Please design one stiffener that serves two right-angled steel corners. Dimensions run from the inside of the corner.

Corner A, two per machine: a horizontal pad reaches 98 mm out from a 12 mm upright. Its M10 screws sit 72 mm out and 36 mm either side of the middle, with heads 16 mm across. There is 120 mm free below the pad.

Corner B, two per machine: a crossbar 60 wide and 8 thick runs out from a hanger of 40 mm square tube, 3 mm in the wall and 400 mm long. A ram rod pulls down on the bar 110 mm out, with up to 920 N. The rod's nut, 28 mm over its corners, sits under the bar.

All these neighbours are weldable mild steel and get painted. Sixty machines a year makes 240 pieces.

Corner B decides the strength. Unsupported, the crossbar sees 920 N x 110 mm at the hanger, and its section modulus is 60 x 8² / 6 = 640 mm³. That is 158 MPa, too near yield for a bar that is loaded at every stroke. A triangle under it cuts the free length to 18 mm.

The ram's nut leaves 96 mm of room and the pad at corner A 98, so one arm is 92 mm and suits both. The other is 100 mm, inside the 120 available.

It is laser cut from 8 mm S235, the crossbar's own thickness, and welded. At corner A it stands in the middle between the screw heads, with 24 mm free on each side. The inner corner is cut off by 8 mm to pass over the weld already there. The tips end in 6 mm flats, because a sharp point would burn away in welding.

CAD program (CadQuery, mm):

```python
"""Gusset. The origin is the inside of the corner; x runs out under the pad or crossbar, y down the upright or hanger."""

import cadquery as cq

GUSSET, GUSSET_T = (92, 100), 8

w, h = GUSSET
result = (
    cq.Workplane("XY")
    .polyline([(8, 0), (w, 0), (w, 6), (6, h), (0, h), (0, 8)])
    .close()
    .extrude(GUSSET_T)
)
```
